Magnet body for a motor's spring-applied holding brake: its coil pulls a steel armature back against springs to free the shaft. Sizes in mm from the mounting face, with the armature side up.
- Armature: 96 across, bore 33, 0.12 above the body when the brake is closed.
- Six springs, 7 across and 16 long when closed, 820 N together, act on the armature at radius 43.
- Ring coil: 50.4 inside, 75.6 outside, 15.4 high; two leads 1.3 thick leave sideways at 90°.
- Housing: seat 96.2 across with three M4 threads at radius 43, at 45° and every 120°. Screws go in from the armature side and stay clear of it; 14 of grip.
- A fixed plate above is held by three M4 screws at radius 43, at 105° and every 120°.
- Shaft: 20 across. Height: 22.7 at most.
- 12,000 a year.

The flux needs a closed iron path, so the body is low-carbon steel: an inner and an outer pole with the coil's groove between them. Forging roughs the groove in, which saves turning most of it from solid 12,000 times a year. The poles are ground, because the gap is only 0.12.

The groove runs from radius 25 to 38 and is 16 deep in a height of 22, leaving a back of 6 to carry the flux across. The bore of 22 clears the shaft.

All holes go in the outer pole, which is 10 wide. Spring pockets, mounting screws and plate screws share the radius of 43 at 30° steps, so none meets another. The pockets are 7.5 across and 15.88 deep; with the gap, that gives the springs their 16. The mounting screws' heads sink 8 deep, well below the armature. A 4 mm side hole lets the leads out between a spring and a plate screw.

The part in build123d (millimetres):

```python
"""Brake body. Low-carbon steel: an inner and an outer pole with the coil's groove between."""

from build123d import *

CLEAR = {3: 3.4, 4: 4.5, 6: 6.6}
PITCH = {3: 0.5, 4: 0.7, 5: 0.8, 6: 1.0, 12: 1.0}
BRAKE_D = 96
BRAKE_BORE = 22
BRAKE_L = 22
COIL_GROOVE = (25, 38)
BRAKE_BACK = 6
BRAKE_R, MOUNT_SCREWS, PLATE_SCREWS, SPRING_ANGLE, BRAKE_TAP, MOUNT_GRIP = 43, 45, 105, 15, 8.5, 14  # the mounting screws' heads bear MOUNT_GRIP above the mounting face
BRAKE_LEAD_Z, BRAKE_LEAD_D = 14, 4
AIR_GAP = 0.12
SPRING_FITTED = 16
SPRING_POCKET = 7.5


def outline(points, plane=Plane.XY):
    """A polygon; a third number rounds that corner."""
    area = sum(a[0] * b[1] - b[0] * a[1] for a, b in zip(points, points[1:] + points[:1]))
    with BuildSketch(plane) as sketch:
        Polygon(*[p[:2] for p in (points if area > 0 else points[::-1])], align=None)
        for x, y, *radius in points:
            if radius:
                fillet(sketch.vertices().sort_by_distance((x, y, 0))[0], radius[0])
    return sketch.sketch


def half_section(points):
    """An outline of (radius, z) to revolve."""
    return outline(points, Plane.XZ)


def top_plane(height, z, x=0):
    """A plane that faces sideways, along +y."""
    return Plane((x, height, z), x_dir=(1, 0, 0), z_dir=(0, 1, 0))


def drill_depth(size, depth):
    return depth + 2 * PITCH[size]


def tapped(size, depth):
    """Radius, thread radius, thread depth and drilled depth of a blind tapped hole."""
    return (size - PITCH[size]) / 2, size / 2, depth, drill_depth(size, depth)


inner, outer = BRAKE_BORE / 2, BRAKE_D / 2
with BuildPart() as body:
    revolve(half_section([
        (inner, 0), (outer - 0.5, 0), (outer, 0.5), (outer, BRAKE_L), (COIL_GROOVE[1], BRAKE_L), (COIL_GROOVE[1], BRAKE_BACK),
        (COIL_GROOVE[0], BRAKE_BACK), (COIL_GROOVE[0], BRAKE_L), (inner, BRAKE_L)]), Axis.Z)
    with Locations((0, 0, BRAKE_L)):
        with PolarLocations(BRAKE_R, 6, SPRING_ANGLE):
            Hole(SPRING_POCKET / 2, SPRING_FITTED - AIR_GAP)
        with PolarLocations(BRAKE_R, 3, PLATE_SCREWS):
            CounterBoreHole(*tapped(4, BRAKE_TAP))
        with PolarLocations(BRAKE_R, 3, MOUNT_SCREWS):
            CounterBoreHole(CLEAR[4] / 2, SPRING_POCKET / 2, BRAKE_L - MOUNT_GRIP)
    with Locations(top_plane(BRAKE_D / 2, BRAKE_LEAD_Z)):  # the coil's leads leave here
        Hole(BRAKE_LEAD_D / 2, BRAKE_D / 2 - COIL_GROOVE[1] + 1)

result = body.part
```
